- Two of these hold a 34 kg battery down in a cargo carrier that bounces over kerbs.
- The battery is 296 mm wide and 230 mm high, and stands in a tray 300 mm wide inside. The tray and its stops take all sideways push.
- The tray's flanges lie 30 mm above the battery's base. Each strap has two M6 nuts there, 170 mm either side of the centre line.
- A foam pad, 6 mm thick and 280 mm long, goes between strap and battery and should be squeezed by 2 mm.
- Terminals leave a clear lane 70 mm wide for each strap across the battery's top.
- Upward load on the pair: 334 N, one battery weight.
- Inside a ventilated hull, slightly damp. 120 a year.

A strap that bottoms on the flanges sets the foam's squeeze by itself, whoever tightens it. So it is a rigid hat shape, not a webbing belt. Its inside height is 230 + 4 - 30 = 204 mm, which leaves 4 mm for the 6 mm pad.

It is laser-cut from 2 mm DC01 sheet, 40 mm wide to stay inside the terminal lane, and folded with four bends of 2 mm inside radius. The legs are 300 mm apart inside, in line with the tray. Feet 30 mm long carry 6.6 mm holes for the M6 screws.

Each foot sees about 84 N, 19 mm from its leg: 1.6 N m, or some 60 MPa at the bend. The back works harder. Each strap's 167 N, spread along the pad, would bend a back with free ends by 83.5 x (151 - 70) = 6.8 N m. The stiff upper bends take about half of that, which leaves 3.4 N m at mid-span, or some 130 MPa. DC01 can be counted on for 140 MPa before it yields, so the strap holds, but with little to spare. Black coating keeps off rust.

CAD program (build123d, mm):

```python
"""Battery strap. Drawn on its back, as it is bent."""

from build123d import *

CLEAR = {3: 3.4, 4: 4.5, 5: 5.5, 6: 6.6, 8: 9, 10: 11, 12: 13.5, 16: 17}  # clearance holes
BATTERY_H = 230
TRAY_T, TRAY_BEND, TRAY_W, TRAY_H, TRAY_FLANGE = 2, 2, 300, 30, 30
STRAP_W = 40
STRAP_SCREW_X = 170
PAD_T = 6
PAD_SQUEEZE = 2
STRAP_H = BATTERY_H + PAD_T - PAD_SQUEEZE - TRAY_H
BOTH = (-1, 1)
HAT_REACH = TRAY_W / 2 + TRAY_T + TRAY_FLANGE


def folded(corners, length, thickness=TRAY_T, radius=TRAY_BEND):
    """Sheet bent along y; corners are the (x, z) of its middle line."""
    with BuildPart() as sheet:
        with BuildSketch(Plane.XZ):
            with BuildLine():
                FilletPolyline(*corners, radius=radius + thickness / 2)
            trace(line_width=thickness)
        extrude(amount=length / 2, both=True)
    return sheet.part


def hat(rise, length):
    wall, mid = (TRAY_W + TRAY_T) / 2, TRAY_T / 2
    return folded([(-HAT_REACH, rise + mid), (-wall, rise + mid), (-wall, mid), (wall, mid), (wall, rise + mid), (HAT_REACH, rise + mid)], length)


with BuildPart() as strap:
    add(hat(STRAP_H, STRAP_W))
    with Locations(*[(s * STRAP_SCREW_X, 0) for s in BOTH]):
        Hole(CLEAR[6] / 2)

result = strap.part
```
